400 pins a year, four to a boat, for the hinges of an airboat's air rudders. Each pin stands upright and joins a fork to a knuckle. The fork's two lugs stand 12 mm apart and measure 31 mm over their outer faces, with bores of 3.1 mm; the knuckle between them is 11.2 mm high with a bore of 3.3 mm. Measured from the middle of a lower hinge, the boat's deck is 19 mm below, so the pin has to go in and out from above. The rudder swings 35 degrees each way, all day, with up to 6 N of side load on a hinge, the steering link's pull included. Everything gets wet with muddy water and herbicide. A mechanic must be able to free a rudder at the depot with hand tools and use the same pin again.

The load is tiny, so wear, rust and removal decide. I use ground 3 mm bar of stainless 303, which turns easily and leaves the running surface as bought. It has 0.1 mm of play in the lugs and 0.3 mm in the knuckle.

A headed pin would have to be turned down from thicker bar. This one has a groove near each end for a standard E-clip: 0.65 mm wide, 2.3 mm at the root. With the lower clip off, the pin slides out upward.

The grooves' inner walls are 31.6 mm apart, 0.6 mm more than the lugs, so the clips never pinch the fork. At 35 mm overall, about 0.75 mm of full diameter stands outside each groove to back the clip, and the lower end is drawn 1.5 mm above the deck. In use the fork sinks 0.4 mm onto the knuckle and the pin 0.35 mm onto its upper clip, so 0.75 mm is left, and the pin still clears. Both ends have a 0.3 mm chamfer to find the bores.

The model, in CadQuery:

```python
"""Hinge pin. With its lower clip off it slides out upward. A rudder comes away when both its pins are out and the steering link is off it."""

import cadquery as cq

LEAD_IN = 0.3  # the chamfer at both ends
PIN_D = 3
PIN_L = 35
PIN_CLIPS = 31.6
CLIP_GROOVE_D = 2.3
CLIP_GROOVE_W = 0.65

pin = (
    cq.Workplane("XY")
    .cylinder(PIN_L, PIN_D / 2)
    .edges("%CIRCLE")
    .chamfer(LEAD_IN)
)

groove_x = (CLIP_GROOVE_D + PIN_D) / 2
groove_z = (PIN_CLIPS + CLIP_GROOVE_W) / 2
grooves = (
    cq.Workplane("XZ")
    .pushPoints([(groove_x, -groove_z), (groove_x, groove_z)])
    .rect(PIN_D, CLIP_GROOVE_W)
    .revolve(360, (0, 0, 0), (0, 1, 0))
)

result = pin.cut(grooves)
```
